Three charging sockets have to sit in a row in the side of a transporter's power housing, where passing traffic cannot strike them. Design the recess that holds them.

The housing wall is 10 mm thick. Its inner face is the depth datum, and the middle socket is the datum for length and height. The wall's opening will be cut to suit you, and the recess will be welded to the wall's inner face. Behind it there is room for 560 × 220 mm, 80 deep; socket tails and nuts may go further.

Each socket has an M63 stem and a 120 mm flange on its front. Its screw cap is 110 mm across, and the cap's grip stands 58 mm above the mounting face. A gloved hand must turn any cap with the others closed. The nut behind is 75 mm across flats.

Plugs are pushed and pulled by hand, at about 200 N. Expect splashes. Eight recesses a year.

The caps decide the size. I set the sockets 160 mm apart, which leaves 50 mm between closed caps for gloved fingers. An inside size of 500 × 170 mm leaves 30 mm above and below each cap and 35 mm at the ends.

The recess is 60 mm deep behind the wall. With the wall's own 10 mm, the 58 mm grips end 12 mm below the outer surface.

It is a tray of 2 mm S235, laser cut and folded. Plug forces are small, and each 120 mm flange leaves only 25 mm of free sheet to the walls above and below, so the floor needs no stiffener. The holes are 63.5 mm for the M63 stems.

Four walls fold up from one blank. Relief notches keep the folds from colliding at the corners, and are to be welded shut against splashes. Notches up the full height of the walls would leave each corner 5.7 mm open, too wide for a sound weld in 2 mm sheet. So each wall is 3.5 mm longer at both ends above its bend: 499 mm instead of 492, and 169 mm instead of 162. That leaves a 0.7 mm seam to weld, and a small hole at its foot to fill. Outside, the tray measures 504 × 174 × 62 mm, within the room given.

CAD program (CadQuery, mm):

```python
"""Socket recess."""

import cadquery as cq

TRAY_T, TRAY_NOTCH, TRAY_SEAM = 2, 2, 0.5  # the seam is each wall's distance from the corner, above the bends
SOCKET_TRAY = (500, 170, 60)
SOCKETS = (-160, 0, 160)
SOCKET_HOLE = 63.5


def folded(plane, across, depth, t):
    """The section of a sheet with two square bends, open at the top; the inside radius is t."""
    inner, outer = across / 2, across / 2 + t
    bend = -depth + t
    return (
        cq.Workplane(plane)
        .moveTo(-outer, 0)
        .lineTo(-outer, bend)
        .tangentArcPoint((-outer + 2 * t, -depth - t), relative=False)
        .lineTo(outer - 2 * t, -depth - t)
        .tangentArcPoint((outer, bend), relative=False)
        .lineTo(outer, 0)
        .lineTo(inner, 0)
        .lineTo(inner, bend)
        .tangentArcPoint((inner - t, -depth), relative=False)
        .lineTo(-inner + t, -depth)
        .tangentArcPoint((-inner, bend), relative=False)
        .lineTo(-inner, 0)
        .close()
    )


def channel(plane, across, along, depth, t, keep):
    """The floor and two opposite walls of the tray."""
    side = (across + t) / 2
    wall = depth - t - TRAY_SEAM
    # just above their bends the walls widen, and leave only a seam to weld
    walls = (
        cq.Workplane(plane)
        .pushPoints([(-side, -wall / 2), (side, -wall / 2)])
        .rect(t, wall)
        .extrude(along / 2 - TRAY_SEAM, both=True)
    )
    return folded(plane, across, depth, t).extrude(along / 2 - keep, both=True).union(walls)


size = SOCKET_TRAY
d = SOCKET_HOLE
at = [(y, 0) for y in SOCKETS]

w, h, depth = size
t, keep = TRAY_T, TRAY_T + TRAY_NOTCH

holes = cq.Workplane("XY", origin=(0, 0, -depth - t)).pushPoints(at).circle(d / 2).extrude(t)
recess = (
    channel("XZ", w, h, depth, t, keep)
    .union(channel("YZ", h, w, depth, t, keep))
    .cut(holes)
)

result = recess
```
